The foam centre body of a 1.1 m flying-wing drone ends at a joint where the right wing pulls off. This part caps that end. Datum: nose, on the chord plane; x right, s aft, z up, in mm.

- The foam ends at x = 144, with a section about 30 thick from s = 146 to 429. Above z = 0, from s = 180 to 407, it is a separate deck, which goes on after this part and ends at x = 143.7. A foam tongue (s 228 to 286, z -5 to 0) reaches x = 151.8.
- The wing's face lies at x = 153.2. Ahead of s = 171 the joint runs outward by 0.35 per mm.
- Carbon tubes, 7 outside and 6 inside, end at x = 151.8, z = 0, s = 218 and 312. A jig sets their pitch, so the rear one may lie 0.5 off either way. Struts of 5.8 enter them from outside.
- Magnets of 6 x 3 face the wing at s = 195 and 296, z = 0.
- A bush, 10 across, passes through at s = 387, z = 7, swept back 28 degrees. It needs support up and down.
- The rear tube lifts with 24 N.
- 1,000 a year.
- The aircraft has no rudder and needs fixed side area at its rear.

One moulding can cap the foam, hold the tubes and add the side area. I choose PA6, injection moulded, because it is tough enough for knocks on a thin edge.

- **Cap:** a 1.2 mm web lies against the joint, and a 1.1 mm band runs inward from its rim. Behind the fin's foot the band's top thickens to about 2.1 mm at the web, for draft. The band's edge is bonded to the foam's end, except along the deck, where a 0.3 mm gap stays open. The web is bonded to the foam tongue.
- **Tubes:** sleeves 7 mm long reach inward. The rear one is drawn out 1 mm fore and aft, so the jig sets the pitch and mould shrinkage doesn't. The holes in the web flare outward to guide the struts in.
- **Magnets:** cups 3 mm deep open toward the wing.
- **Bush:** a 10 mm bush that crosses the web at 28 degrees needs 10 / cos 28 plus 0.6, or 12 mm. The slot is 12.4 mm long but only 10.1 mm high, so it carries the bush up and down.
- **Fin:** the web rises behind s = 296 into a 1.2 mm fin, up to z = 39.5. It leans in 7 degrees above z = 18.

Two windows lighten the web.

CAD program (FreeCAD, mm):

```python
"""Right fin rib. A station is the brief's s; Y runs forward, so Y = -s."""

import math
import FreeCAD as App
import Part
from FreeCAD import Vector

EDGE = 3.6  # trailing edges, thickened to fill the foam mould
CLEAR = 70  # reaches past the skin, up or down
POD = [(0, 0, 8, -8, 8), (3, 10, 15, -1, 8), (10, 30, 22, 6, 8), (22, 50, 29, 14, 8), (47, 70, 39, 24, 7), (78, 84, 46, 31, 5),
       (105, 91, 49, 34, 3), (130, 94, 51, 36, 1), (180, 91, 52, 36, 0), (230, 80, 49, 35, 0), (285, 63, 42, 32, 0),
       (338, 44, 32, 27, 0), (382, 31, 24, 24, 0), (404, 25, 23.5, 23.5, 0), (420, 23.5, 23.5, 23.5, 0)]
POD_WIDEST, TAIL = 130, 416
RIDGE, RIDGE_END = 0.1, 230  # the nose's faint crease
CENTRE = [(0, 0, 419, 30), (20, 6, 419, 30), (28, 9, 413, 30), (50, 22, 416, 31), (84, 78, 421, 32), (92, 94, 422, 32),
          (100, 104, 423, 32), (120, 123, 426, 31), (140, 137, 429, 30), (164, 154, 429, 30)]
HUMP = [(0, 0), (220, 0), (290, 2), (340, 6.5), (375, 11), (390, 12), (405, 9), (429, 0)]
HUMP_FROM, HUMP_FULL = 50, 112
CAMBER = 0.17
RIB_IN, RIB_OUT, RIB_KINK, RIB_FLARE, RIB_WALL, RIB_WEB = 144, 153, 171, 0.35, 1.1, 1.2
RIB_TAPER = 0.005  # the band shrinks so much a millimetre, for draft
FIN = [(296, 16), (320, 23), (345, 30), (365, 35), (385, 38), (410, 39.5), (434, 39)]  # upper edge: station, height
FIN_TIP, FIN_KNEE, FIN_LEAN = (442, 34), 18, 7
RIB_WINDOWS = [(257, 6.5, 60, 8), (348, 4.5, 52, 14)]  # station, height, length and depth
WING_MAGNET = (6, 3)
TUBES = (218, 312)
TUBE_D = 7
TUBE_BORE = 6
FLOAT = (0, 1)
WING_MAGNETS = (195, 296)
HINGE_STATION = 387
HINGE_Z = 7
HINGE_SWEEP = 28
BUSH_D = 10


def tan(degrees):
    return math.tan(math.radians(degrees))


def plan(points):
    """A block with a level outline through places (x, station), reaching past the skin both ways."""
    corners = [Vector(x, -station, -CLEAR) for x, station in points]
    return Part.Face(Part.makePolygon(corners + corners[:1])).extrude(Vector(0, 0, 2 * CLEAR))


def rib_line(x):
    """A face of the rib from nose to tail: it flares out near the leading edge."""
    return [(x + RIB_FLARE * 60, RIB_KINK - 60), (x, RIB_KINK), (x, 700)]


def inboard_of(x):
    return plan([(0, 700), (0, RIB_KINK - 60)] + rib_line(x))


def curve(rows, at):
    """The row at a place between the given rows, on curves that pass through them and never overshoot."""
    def rate(i, c):
        return (rows[i + 1][c] - rows[i][c]) / (rows[i + 1][0] - rows[i][0])

    def slope(i, c):
        a, b = rate(max(i - 1, 0), c), rate(min(i, len(rows) - 2), c)
        return 2 * a * b / (a + b) if a * b > 0 else 0

    k = max(0, min(len(rows) - 2, sum(r[0] <= at for r in rows) - 1))
    step = rows[k + 1][0] - rows[k][0]
    t = max(0, min(1, (at - rows[k][0]) / step))
    return [(1 + 2 * t) * (1 - t) ** 2 * rows[k][c] + t * t * (3 - 2 * t) * rows[k + 1][c]
            + step * t * (1 - t) * ((1 - t) * slope(k, c) - t * slope(k + 1, c)) for c in range(1, len(rows[0]))]


def ease(at, start, end):
    t = max(0, min(1, (at - start) / (end - start)))
    return t * t * (3 - 2 * t)


def aerofoil(part, thick, side):
    """Height of the upper (1) or depth of the lower (-1) skin at a part of the chord."""
    half = 1.5 * thick * math.sqrt(part) * (1 - part) * (1 - 0.45 * part) + EDGE / 2 * part
    return half + side * CAMBER * thick * 6.75 * part * (1 - part) ** 2


def pod_row(station):
    return curve([(math.sqrt(s), *row) for s, *row in POD], math.sqrt(max(station, 0)))


def body_height(x, station, side):
    """Height of the centre body's upper (1) or lower (-1) skin: pod and wing, blended where they meet."""
    front, back, thick = curve(CENTRE, x)
    half, top, belly, mid = pod_row(station)
    wing = aerofoil(max(0, min(1, (station - front) / (back - front))), thick, side)
    out = min(x / max(half, 1e-6), 1)
    pod = ((top if side > 0 else belly) - side * mid) * math.sqrt(1 - out ** (2.4 - 0.4 * ease(station, POD_WIDEST, TAIL)))
    if side > 0:
        wing += curve(HUMP, station + HUMP[-1][0] - back)[0] * ease(x, HUMP_FROM, HUMP_FULL)
        pod *= 1 - RIDGE * out * max(0, 1 - station / RIDGE_END)
    blend = 0.7 * wing + 1e-6
    return mid + side * (max(pod, wing) + max(blend - abs(pod - wing), 0) ** 2 / (4 * blend))


def round_the_chord(count):
    """Side and part of the chord, from the upper trailing edge round the nose to the lower one, closest at the nose."""
    return [(1 if k < 0 else -1, 1.25 * (k / count) ** 2 / (abs(k) / count + 0.25)) for k in range(-count, count + 1)]


def closed(points):
    spline = Part.BSplineCurve()
    spline.interpolate(Points=points, Parameters=[float(i) for i in range(len(points))])
    return Part.Wire([spline.toShape(), Part.makeLine(points[-1], points[0])])


def rib_skin(wall=0):
    """The band round the rib, or the room within that wall. Behind the fin's foot its top is drafted the other way."""
    def section(x):
        def height(station, side):
            taper = RIB_TAPER * (1 - 1.5 * ease(station, FIN[0][0] - 12, FIN[0][0] + 12) * (side > 0 and not wall))
            return body_height(x, station, side) * (1 - taper * (x - RIB_IN))

        front, back = curve(CENTRE, x)[0], CENTRE[-1][2] - 3 * wall
        points = []
        for side, part in round_the_chord(24):
            station = front + part * (back - front)
            along = Vector(0, -0.02, height(station + 0.02, side) - height(station, side)).normalize()
            inward = Vector(0, -side * along.z * 1.2, side * along.y) if part else Vector(0, -1.2, 0)
            points.append(Vector(x, -station, height(station, side)) + inward * wall)
        return closed(points)

    return Part.makeLoft([section(x) for x in (RIB_IN - 3, RIB_OUT, CENTRE[-1][0])], True, False, False, 8)


def fin_section():
    """The fin seen from behind: it rises from the rib's web and leans in."""
    lean = (CLEAR - FIN_KNEE) * tan(FIN_LEAN)
    return [(RIB_OUT, 0), (RIB_OUT, FIN_KNEE), (RIB_OUT - lean, CLEAR), (RIB_OUT - RIB_WEB - lean, CLEAR), (RIB_OUT - RIB_WEB, FIN_KNEE), (RIB_OUT - RIB_WEB, 0)]


def slot(x, station, z, play, d):
    """An outline square to the span: a circle drawn out fore and aft by the play."""
    if not play:
        return Part.Wire([Part.Circle(Vector(x, -station, z), Vector(1, 0, 0), d / 2).toShape()])
    fore, aft = Vector(x, play / 2 - station, z), Vector(x, -play / 2 - station, z)
    up, out = Vector(0, 0, d / 2), Vector(0, d / 2, 0)
    return Part.Wire([
        Part.Arc(fore - up, fore + out, fore + up).toShape(),
        Part.makeLine(fore + up, aft + up),
        Part.Arc(aft + up, aft - out, aft - up).toShape(),
        Part.makeLine(aft - up, fore - up),
    ])


def sleeve(x, station, way, d, play, length, taper):
    """A round plug that narrows from x by its taper, drawn out fore and aft by the play."""
    def section(z):
        return slot(x + way * z, station, 0, play, d - 2 * z * tan(taper))

    return Part.makeLoft([section(0), section(length)], True, True)


def make_fin():
    spline = Part.BSplineCurve()
    spline.interpolate(Points=[Vector(0, -station, z) for station, z in FIN])
    edge = spline.toShape()
    first, last = Vector(0, -FIN[0][0], FIN[0][1]), Vector(0, -FIN[-1][0], FIN[-1][1])
    end = Vector(0, -FIN_TIP[0], FIN_TIP[1])

    # The tip's arc carries on from the upper edge
    chord = end - last
    bisector = edge.tangentAt(edge.LastParameter) + chord / chord.Length
    middle = last + bisector * (chord.Length / bisector.Length ** 2)
    tip = Part.Arc(last, middle, end).toShape()

    heel, foot = Vector(0, 0.5 - CENTRE[-1][2], 0.5), Vector(0, -FIN[0][0], 0.5)
    outline = Part.Wire([edge, tip, Part.makeLine(end, heel), Part.makeLine(heel, foot), Part.makeLine(foot, first)])
    side_view = Part.Face(outline).extrude(Vector(2 * RIB_OUT, 0, 0))

    corners = [Vector(x, 0, z) for x, z in fin_section()]
    rear_view = Part.Face(Part.makePolygon(corners + corners[:1])).extrude(Vector(0, -500, 0))
    return side_view.common(rear_view)


def make_right_fin_rib():
    inside = RIB_OUT - RIB_WEB
    room = rib_skin(RIB_WALL).common(inboard_of(inside))
    rib = rib_skin().common(plan(rib_line(RIB_IN) + rib_line(RIB_OUT)[::-1]))
    rib = rib.cut(room).fuse(make_fin()).removeSplitter()

    # Sleeves for the cross tubes, with lead-ins for the struts
    for station, play in zip(TUBES, FLOAT):
        rib = rib.fuse(sleeve(inside, station, -1, TUBE_D + 2.6, play, 7, 1.2))
        rib = rib.cut(sleeve(inside, station, -1, TUBE_D + 0.06, play, 7, -0.7))
        rib = rib.cut(sleeve(inside, station, 1, TUBE_BORE + 0.1, play, RIB_WEB, -30))

    # Magnet cups
    for station in WING_MAGNETS:
        base, inward = Vector(RIB_OUT, -station, 0), Vector(-1, 0, 0)
        rib = rib.fuse(Part.makeCone(WING_MAGNET[0] / 2 + 1.3, WING_MAGNET[0] / 2 + 1.2, WING_MAGNET[1] + 1.1, base, inward))
        rib = rib.cut(Part.makeCylinder(WING_MAGNET[0] / 2 + 0.05, WING_MAGNET[1], base, inward))
    rib = rib.removeSplitter()

    # Two windows lighten the web. The bush sits in the third, which takes its load up and down
    for station, z, length, depth in (*RIB_WINDOWS, (HINGE_STATION - RIB_WEB / 2 * tan(HINGE_SWEEP), HINGE_Z, BUSH_D + 2.4, BUSH_D + 0.1)):
        window = Part.Face(slot(inside, station, z, length - depth, depth))
        rib = rib.cut(window.extrude(Vector(RIB_WEB, 0, 0)))
    return rib.removeSplitter()


result = make_right_fin_rib()
Part.show(result)
```
